This block joins a milling spindle's mounting plate to a robot's tool flange. Datum: centre of the flange face, z outward.

The flange has a 63 mm centring bore, 8 mm deep, six M10 threads, 14 mm deep, on a 125 mm circle starting on the x axis, and a 10 mm dowel hole at y = 62.5. The mounting plate, 150 × 214 mm, is bolted on in front with four M10 screws at (±63, ±84).

On the +x side sits the clamp for the spindle's lead: foot 108 × 18 mm, its middle at z = 20, two M6 screws 92 mm apart along y.

Spindle and plate weigh about 23 kg, with their centre 195 mm from the flange, and the cutter shakes them. Chips and dust. The robot turns the whole tool, so weight counts. 1,500 a year.

The load is small, 23 × 9.81 × 0.195 = 44 N·m, so stiffness and true faces matter more than strength. A block of 6061-T6, 148 × 196 × 80 mm, is milled from flat bar.

A 5 mm spigot centres it in the flange's bore, and a reamed hole takes a pin that fixes its angle. Four of the six flange threads are used. Their screws sit at the bottom of counterbores 56 mm deep, so 24 mm of metal is clamped and M10 × 35 screws reach 11 mm into the flange. The other two threads lie below the window.

That window, 84 × 30 mm, goes right through from side to side and saves about 1 kg. The counterbores pass just outside it.

The plate's four M10 threads lie near the corners. The lead's clamp has two M6 threads in the side, below the window in solid metal.

The part in FreeCAD (millimetres):

```python
"""Tool adapter."""

import math
import FreeCAD as App
import Part
from FreeCAD import Vector

X_OF = {"+X": (0, 1, 0), "-Z": (1, 0, 0), "+Z": (1, 0, 0)}


def facing(way, x=0, y=0, z=0):
    """A work plane through x, y, z that looks the given way."""
    x_dir = Vector(*X_OF[way])
    normal = Vector(*(int(way[0] + "1") * (axis == way[1]) for axis in "XYZ"))
    return App.Placement(Vector(x, y, z), App.Rotation(x_dir, normal.cross(x_dir), normal, "ZXY"))


def polar(r, angle):
    return r * math.cos(math.radians(angle)), r * math.sin(math.radians(angle))


def circle_of(count, pcd, start=0):
    return tuple(polar(pcd / 2, start + 360 * k / count) for k in range(count))


def grid(xs, ys):
    return tuple((x, y) for x in xs for y in ys)


class Holes:
    def __init__(self, plane, points, d, depth, kind="plain", through=True, sink=None):
        self.plane = plane
        self.points = points
        self.d = d
        self.depth = depth
        self.kind = kind  # plain, tapped, reamed
        self.through = through
        self.sink = sink  # counterbore d, depth


SLIP = 0.04
PITCH = {3: 0.5, 4: 0.7, 5: 0.8, 6: 1, 8: 1.25, 10: 1.5, 12: 1.75, 16: 2}
TAP_DRILL = {3: 2.5, 4: 3.3, 5: 4.2, 6: 5, 8: 6.8, 10: 8.5, 12: 10.2, 16: 14}
CLEAR = {3: 3.4, 4: 4.5, 5: 5.5, 6: 6.6, 8: 9, 10: 11, 12: 13.5, 16: 17.5}
BELL_SCREWS = grid((-46, 46), (0,))
FLANGE_BORE = 63
TOOL_SCREWS = tuple(p for p in circle_of(6, 125) if abs(p[1]) > 1)
ADAPTER = (148, 196, 80)
ADAPTER_WINDOW = (84, 30, 50)
MOUNT_SCREWS = grid((-63, 63), (-84, 84))
BLOCK_R = 12
ADAPTER_SPIGOT = 5
ADAPTER_CUTS = {"flange screws": Holes(facing("+Z", z=ADAPTER[2]), TOOL_SCREWS, CLEAR[10], ADAPTER[2], sink=(18, 56)),
                "mount screws": Holes(facing("+Z", z=ADAPTER[2]), MOUNT_SCREWS, 10, 23, "tapped", False),
                "clamp screws": Holes(facing("+X", ADAPTER[0] / 2, 0, 20), BELL_SCREWS, 6, 11, "tapped", False),
                "dowel": Holes(facing("-Z"), ((0, -62.5),), 10, 13, "reamed", False)}


def oblong(plane, length, width, r, high):
    """A block with rounded corners that stands on the plane."""
    block = Part.makeBox(length, width, high, Vector(-length / 2, -width / 2, 0))
    block = block.makeFillet(r, [e for e in block.Edges if e.BoundBox.ZLength > high / 2])
    return block.transformed(plane.toMatrix())


def drill_depth(holes):
    """How deep the drill's full diameter goes."""
    return holes.depth + (3 * PITCH[holes.d] if holes.kind == "tapped" else 1)


def drill_size(holes):
    return TAP_DRILL[holes.d] if holes.kind == "tapped" else holes.d - 0.3


def hole_form(holes):
    """The room of one hole below its plane: counterbore, thread or bore, and the drill's point."""
    r = holes.d / 2
    if holes.through:
        form = Part.makeCylinder(r, holes.depth + 1, Vector(0, 0, -holes.depth - 0.5))
        if holes.sink:
            d, depth = holes.sink
            form = form.fuse(Part.makeCylinder(d / 2, depth + 8, Vector(0, 0, -depth)))
        return form.removeSplitter()
    core, deep = drill_size(holes) / 2, drill_depth(holes)
    point = core * math.tan(math.radians(20))
    bore = Part.makeCylinder(r, holes.depth + 0.5, Vector(0, 0, -holes.depth))
    pilot = Part.makeCylinder(core, deep, Vector(0, 0, -deep))
    tip = Part.makeCone(0, core, point, Vector(0, 0, -deep - point))
    return bore.multiFuse([pilot, tip]).removeSplitter()


def machine(part, cuts):
    """Cuts holes into the part."""
    for cut in cuts.values():
        form = hole_form(cut)
        for x, y in cut.points:
            place = cut.plane * App.Placement(Vector(x, y, 0), App.Rotation())
            part = part.cut(form.transformed(place.toMatrix()))
    return part


high, wide, z = ADAPTER_WINDOW
part = oblong(App.Placement(), *ADAPTER[:2], BLOCK_R, ADAPTER[2])
part = part.fuse(Part.makeCylinder((FLANGE_BORE - SLIP) / 2, ADAPTER_SPIGOT, Vector(0, 0, -ADAPTER_SPIGOT))).removeSplitter()
part = part.cut(oblong(facing("+X", x=-ADAPTER[0], z=z), high, wide, BLOCK_R, 2 * ADAPTER[0]))
part = machine(part, ADAPTER_CUTS)

result = part
Part.show(result)
```
